This carries an office chair's seat and tips 9.8° astride a fixed housing 66 mm wide. Datum: column axis, housing underside.

- Pivot pin, 11.9 mm: 44 ahead, 34 up.
- Spring pin, 11.9 mm: 112 ahead, 37.5 up, pulled down by up to 4.6 kN. It holds a 22 mm bolt head, dropped in from above.
- Both pins grip 93 mm.
- Two 18 mm square blocks, outer faces 92.5 apart: 111 behind, 26 up. They pull the seat down and slide 1 mm lengthwise. A 75 mm carrier runs between them.
- Fixed 10 mm lever rod, entering from the sitter's right: 20 ahead, 19 up. Its clip, 30 right of centre, and central pin are fitted from above.
- Two seat straps, 36 × 6, tops 54 up, centred 155 ahead and 125 behind.
- The housing stops a flat face 51 up, from 8 to 89 behind.

20,000 a year, indoors.

Pins, blocks and straps all want two parallel walls with a flat top between them, so this is a channel, open downward. It is stamped and folded from 3 mm S355 and powder coated after the straps are welded on. The pin holes and the blocks' slots must be masked from the powder: a coat of about 0.07 mm on each side would take 0.14 mm, and the pins have only 0.1 mm of play, the blocks 0.15 mm. It is 93 mm wide to suit the pins. Each wall takes half the spring's pull: 2,300 / (11.9 × 3) = 64 MPa at the hole.

The top lies flush with the straps at 54 mm, so its underside at 51 mm is the stop face. The walls run on beneath both straps to support them. The top begins 94 mm ahead of the column, leaving 43 mm behind the front strap for the bolt's head.

The slots for the blocks are 22 mm long, 4 mm more than a block. The lever rod shifts 28.3 × 0.171 = 4.8 mm in the plate, so it passes through slanted slots 13 mm wide. A 42 × 20 mm window above gives access to its clip and pin.

The model, in CadQuery:

```python
"""Seat plate. Its cheeks run on under the seat straps; the lever rod passes them in slots, and is pinned and clipped through the window."""

import math
import cadquery as cq

MECH_H = 54
SHEET = 3
BEND = 3
HOUSING_W = 66
PLATE_W = 93
SEAT_PIVOT = (-44, 34)
BACK_PIVOT = (50, 20)
LINK = (111, 26)
HANGER = (-112, 37.5)
LEVER = (-20, 19)
PIN_HOLE = 12
BLOCK = 18
BLOCK_SLIDE = 4
RECLINE = 25
ROD_D = 10
ROD_CLIP = SHEET - HOUSING_W / 2
FINGER_X = 0
STRAP_W = 36
STRAP_YS = (-155, 125)


def turned(point, about, degrees):
    """A (y, z) place of the mechanism after it has reclined about a pivot."""
    y, z = point[0] - about[0], point[1] - about[1]
    c, s = math.cos(math.radians(degrees)), math.sin(math.radians(degrees))
    return about[0] + y * c + z * s, about[1] - y * s + z * c


def seat_tilt(recline):
    """The seat's angle when the back has turned so far: the link's blocks run in level slots of the seat plate."""
    y, z = (a - b for a, b in zip(turned(LINK, BACK_PIVOT, recline), SEAT_PIVOT))
    return math.degrees(math.atan2(-z, y) - math.asin((SEAT_PIVOT[1] - LINK[1]) / math.hypot(y, z)))


SEAT_TILT = seat_tilt(RECLINE)


def channel(width, z, y0, y1):
    """The web and both bends of a pressed channel along y, open downward, its outside at z."""
    outer = BEND + SHEET
    x, low = width / 2 - outer, z - outer  # centre of the bend
    c = math.sqrt(0.5)
    return (
        cq.Workplane("XZ", origin=(0, y1, 0))
        .moveTo(0, z)
        .lineTo(x, z)
        .threePointArc((x + outer * c, low + outer * c), (x + outer, low))
        .lineTo(x + BEND, low)
        .threePointArc((x + BEND * c, low + BEND * c), (x, low + BEND))
        .lineTo(0, low + BEND)
        .mirrorY()
        .extrude(y1 - y0)
    )


front, rear, top = STRAP_YS[0] - STRAP_W / 2, STRAP_YS[1] + STRAP_W / 2, MECH_H - BEND - SHEET

web = channel(PLATE_W, MECH_H, HANGER[0] + 18, rear - STRAP_W - 4)
window = (
    cq.Workplane("XY", origin=(0, 0, MECH_H))
    .center((ROD_CLIP + FINGER_X) / 2 + 3, LEVER[0])
    .rect(42, 20)
    .extrude(-SHEET)
    .edges("|Z")
    .fillet(4)
)

# one cheek, from corners (y, z, radius)
corners = [(front, top, 1.5), (front, 33, 6), (-125, 18, 20), (-45, 5, 20), (rear, 5, 14), (rear, top, 1.5)]
side = cq.Workplane("YZ", origin=(-PLATE_W / 2, 0, 0))
cheek = side.polyline([c[:2] for c in corners]).close().extrude(SHEET)
for y, z, radius in corners:
    corner = cq.selectors.NearestToPointSelector((-PLATE_W / 2 + SHEET / 2, y, z))
    cheek = cheek.edges("|X").edges(corner).fillet(radius)

pin_holes = side.pushPoints([SEAT_PIVOT, HANGER]).circle(PIN_HOLE / 2).extrude(SHEET)
block_slot = (
    side.pushPoints([LINK])
    .rect(BLOCK + BLOCK_SLIDE, BLOCK + 0.15)
    .extrude(SHEET)
    .edges("|X")
    .fillet(1.5)
)

lever_end = turned(LEVER, SEAT_PIVOT, -SEAT_TILT)
dy, dz = lever_end[0] - LEVER[0], lever_end[1] - LEVER[1]
lever_slot = (
    side.pushPoints([(LEVER[0] + dy / 2, LEVER[1] + dz / 2)])
    .slot2D(math.hypot(dy, dz) + ROD_D + 3, ROD_D + 3, math.degrees(math.atan2(dz, dy)))
    .extrude(SHEET)
)
cheek = cheek.cut(pin_holes).cut(block_slot).cut(lever_slot)

result = web.cut(window).union(cheek).union(cheek.translate((PLATE_W - SHEET, 0, 0)))
```
